The last bone of a robot finger. It bends on the segment before it, moved by a link, and carries a rubber pulp and a nail.

Measured from its joint's axle, Y to the tip and Z to the pad side:
- The segment before ends in a tongue 7.4 mm wide, rounded at 7.4 mm about the axle. To both sides of the tongue its body ends 7.8 mm short of the axle. The axle is a 3 x 16 mm pin, knurled at one end, that turns in the tongue.
- The link pulls on a 2 x 16 mm pin, knurled at one end, at 4.4 mm radius, 70° up from Y, in the joint's middle plane. The link and this pin move in slots in the tongue.
- Travel 0 to 84°.
- The pulp has a flat underside that starts at (9.5, 4.2) and falls toward the tip at 43°. A round key on it, 4 mm wide and 1 high, lies 9 mm down the slope. The pulp is glued on.
- The nail is a plate 13 mm long, flush with the tip, on the back at z = -7.4. It is 1.2 mm thick, and fixed 9.5 mm from the tip by a 2 x 7 mm thread-forming screw.
- Tip about 21 mm from the axle; no wider than 18 mm.
- Loads: a 20 N knock on the pulp, and up to 220 N from the link.
- Quantity: 120 a year.

A fork suits the tongue: both pins sit in two ears and the link pulls between them. The gap is 7.9 mm, which leaves 0.25 mm of play on each side, and its floor clears the round tongue by 0.4 mm. At 16 mm overall, each ear is about 4 mm thick. The link's 220 N then presses on the nylon with 220 / (2 × 4 × 2) = 14 MPa, which PA12 takes.

I sinter it, since 120 a year don't pay for a mould, which would also need slides for the cross holes and for the key's recess, sunk square to the sloping seat. Sintered holes are too rough for pins, so a blank is sintered with holes of 2.4 and 1.4 mm, which are drilled and reamed to 3 and 2 mm in a jig. The model shows the finished piece; for the blank, set its stock to 0.6. The pins are tight here by their knurls, and turn in the tongue and the link.

The pulp's seat has a 4.2 mm recess for its key. The nail's flat has a 1.6 mm pilot, 6.6 mm deep, for a thread-forming screw. The tip narrows to 9 mm.

The model, in build123d:

```python
"""End segment."""

import math
from build123d import *

AXLE_D = 3
PIN_D = 2
SIZING = 0.005  # the finished piece is drawn with its pin holes this much under the reamer's size
FORM_SCREW_L = 7
FORM_PILOT = 1.6
END_L = 21
END_W, END_CORNER_R, DIP_R, DIP_TONGUE = 16, 2.5, 7.4, 7.4
SIDE_PLAY, JOINT_GAP = 0.25, 0.4
END_ROWS = [(5, 16, -7.4, 7.3, 2.8), (10, 15.7, -7.4, 5.8, 3.4), (14.5, 15, -7.4, 2.9, 3.5), (18, 13.8, -7.4, -0.6, 2.8), (20.2, 11.6, -7.4, -3.8, 1.6), (END_L, 9, -7.4, -5.8, 0.7)]  # y, width, back, pad side, corner radius
TIP_PAD, TIP_KEY_D, TIP_KEY_H = ((9.5, 4.2), -43, 9), 4, 1  # the rubber pulp: where its seat begins, its slope, and the place of its key
NAIL_L = 13
NAIL_T = 1.2
NAIL_SCREW_Y = -9.5
END_PIN = (4.4, 70)


def polar(radius, angle):
    return Vector(radius * math.cos(math.radians(angle)), radius * math.sin(math.radians(angle)))


def across(y):
    """The plane across a segment at y; its x is X and its y is Z."""
    return Plane.XZ.offset(-y)


def section(y, width, back, top, radius, top_radius=None):
    """A segment's rounded section."""
    with BuildSketch(across(y)) as face:
        with Locations((0, (back + top) / 2)):
            corners = Rectangle(width, top - back).vertices().group_by(Axis.Y)
        fillet(corners[0], radius)
        fillet(face.vertices().group_by(Axis.Y)[-1], top_radius or radius)
    return face.sketch


def barrel(width, radius, corner):
    """The round rear half of a fork, about X."""
    with BuildPart() as half:
        with BuildSketch(Plane.XZ) as outline:
            Rectangle(width, radius, align=(Align.CENTER, Align.MIN))
            fillet(outline.vertices().group_by(Axis.Y)[-1], corner)
        revolve(axis=Axis.X, revolution_arc=180)
    return half.part


def pin_holes(holes):
    """Cuts holes (place in Y and Z, diameter) along X."""
    for at, d in holes:
        with Locations(Plane.YZ * Pos(at)):
            Hole(d / 2)


def sintered(holes, stock):
    return [(at, d - stock) for at, d in holes]


AXIS = Vector(0, 0)
END_HOLES = [(AXIS, AXLE_D), (polar(*END_PIN), PIN_D)]
FINGER_NAIL = Pos(0, END_L, -DIP_R)


def tip_seat(pad):
    """The sloping seat of a rubber pulp; its origin is the key's."""
    start, slope, key = pad
    return Pos(0, *start) * Rot(slope, 0, 0) * Pos(0, key)


def tip_form(width, radius, corner, rows):
    faces = [section(0, width, -radius, radius, corner), *[section(*row) for row in rows]]
    with BuildPart() as form:
        loft(faces)
    return form.part


def tip_segment(form, ears, radius, fork, pad, nail, holes):
    """A last segment: a fork, and a seat for the pulp that falls away to the nail."""
    with BuildPart() as tip:
        add([form, ears])
        Box(fork, 2 * (radius + JOINT_GAP), 3 * radius, mode=Mode.SUBTRACT)
        with Locations(tip_seat(pad) * Pos(0, -pad[2] - 0.1)):
            Box(2 * END_W, END_L, END_W, align=(Align.CENTER, Align.MIN, Align.MIN), mode=Mode.SUBTRACT)
        with Locations(tip_seat(pad)):
            Hole(TIP_KEY_D / 2 + 0.1, TIP_KEY_H + 0.2)
        with Locations(nail * Pos(0, 1, 0.01)):
            Box(2 * END_W, NAIL_L + 1.1, 2 * NAIL_T, align=(Align.CENTER, Align.MAX, Align.MAX), mode=Mode.SUBTRACT)
        with Locations(nail * Pos(0, NAIL_SCREW_Y, 0) * Rot(180, 0, 0)):
            Hole(FORM_PILOT / 2, depth=FORM_SCREW_L - NAIL_T + 0.8)
        pin_holes(holes)
    return tip.part


stock = SIZING

form, ears = tip_form(END_W, DIP_R, END_CORNER_R, END_ROWS), barrel(END_W, DIP_R, END_CORNER_R)

result = tip_segment(form, ears, DIP_R, DIP_TONGUE + 2 * SIDE_PLAY, TIP_PAD, FINGER_NAIL, sintered(END_HOLES, stock))
```
